First gear of a small servo: it sits on the motor's shaft and drives a steel wheel.

Heights are from the motor's front face.
- Shaft: 1.5 mm, ends at 4.0 mm, with a straight knurl 1.62 mm across from 1.4 to 3.4 mm.
- Motor boss: 5 mm across, 1 mm high.
- Driven wheel: 47 teeth, module 0.3, 20°, profile shift −0.4, at 8.58 mm centres, teeth from 2.55 to 3.55 mm.
- Surrounding bore: 4 mm, with a roof at 4.2 mm.

Torque is 17 mN m at stall; speed reaches 17,800 rpm in both directions. The first stage must give 4.7:1. Greased for life, 20,000 a year.

The ratio of 4.7 against 47 teeth sets 10 teeth. So few would be undercut by a standard hob, so the profile is shifted +0.4 module, which matches the wheel's −0.4. The tip is then 3.84 mm, 0.08 mm clear of the surrounding bore.

Brass is enough: 17 / 1.5 = 11.3 N at the teeth. With a form factor of about 2.9, for the whole load at one tooth's tip, the root sees 11.3 × 2.9 / (1 × 0.3) = 109 MPa at stall; half-hard free-cutting brass bar yields at 170 MPa or more. It also runs quietly on steel at this speed. It is turned from bar, drilled and hobbed.

The length is 2.6 mm although the mesh needs only 1 mm, because the rest grips the shaft. It covers the full 2 mm of knurl, which bites into the plain 1.5 mm bore, and leaves 0.4 mm above the motor's boss. About 0.5 mm of metal remains between bore and tooth root. The outer end has a 0.1 mm chamfer.

The part in build123d (millimetres):

```python
"""Motor pinion. z = 0 is its inner end, 1.4 mm above the motor's front face."""

import math
from build123d import *

STAGE_1 = (0.3, 10, 47)
PRESSURE_ANGLE, SHIFT, ROOT_R = 20, 0.4, 0.38  # pinions are shifted out, wheels in; shift and root radius in modules
BACKLASH = 0.01  # off each gear's teeth


def pinion_of(stage):
    return stage[0], stage[1], SHIFT


def tip_d(gear):
    module, teeth, shift = gear
    return module * (teeth + 2 + 2 * shift)


def root_d(gear):
    return tip_d(gear) - 4.5 * gear[0]


TOOTH_CHAMFER = 0.1
MOTOR_PINION_L = 2.6
TOOTH_OVERRUN = 0.05  # a tooth form reaches this far past its turned blank
MOTOR_SHAFT_D = 1.5
UP = (Align.CENTER, Align.CENTER, Align.MIN)


def polar(radius, degrees):
    return radius * math.cos(math.radians(degrees)), radius * math.sin(math.radians(degrees))


def flank(gear, top_d=None, bottom_d=None):
    """Radius and half angle of a tooth's side, from the top of its root radius (or from bottom_d) to its tip."""
    module, teeth, shift = gear
    alpha, pitch_r = math.radians(PRESSURE_ANGLE), module * teeth / 2
    base_r, top_r = pitch_r * math.cos(alpha), (top_d or tip_d(gear)) / 2
    foot_r = bottom_d / 2 if bottom_d else root_d(gear) / 2 + ROOT_R * module
    thick = module * (math.pi / 2 + 2 * shift * math.tan(alpha)) - BACKLASH

    def half_angle(radius):
        roll = math.acos(min(base_r / radius, 1))
        return math.degrees(thick / (2 * pitch_r) + math.tan(alpha) - alpha - math.tan(roll) + roll)

    return [(r, half_angle(r)) for r in (foot_r + (top_r - foot_r) * k / 4 for k in range(5))]


def teeth_outline(gear, top_d=None, bottom_d=None, turn=0):
    """Involute teeth all round, the first centred on +x; their roots are rounded unless they are cut off at bottom_d."""
    side, step = flank(gear, top_d, bottom_d), 360 / gear[1]
    foot, top, blend = side[0], side[-1], 0 if bottom_d else ROOT_R * gear[0]
    root = foot[0] - blend, foot[1] + math.degrees(blend / foot[0])
    with BuildLine() as tooth:
        for hand in (-1, 1):
            Spline(*(polar(r, hand * half) for r, half in side))
            if blend:
                RadiusArc(*(polar(r, hand * half) for r, half in (foot, root)), hand * blend)
        ThreePointArc(*(polar(top[0], hand * top[1]) for hand in (-1, 0, 1)))
        ThreePointArc(*(polar(root[0], angle) for angle in (root[1], step / 2, step - root[1])))
    with BuildSketch() as outline:
        make_face([edge.rotate(Axis.Z, turn + k * step) for k in range(gear[1]) for edge in tooth.edges()])
    return outline.sketch


with BuildPart() as pinion:
    Cylinder(tip_d(pinion_of(STAGE_1)) / 2, MOTOR_PINION_L, align=UP)
    chamfer(pinion.edges().group_by(Axis.Z)[-1], TOOTH_CHAMFER)
    extrude(teeth_outline(pinion_of(STAGE_1), tip_d(pinion_of(STAGE_1)) + TOOTH_OVERRUN), MOTOR_PINION_L, mode=Mode.INTERSECT)
    Hole(MOTOR_SHAFT_D / 2)

result = pinion.part
```
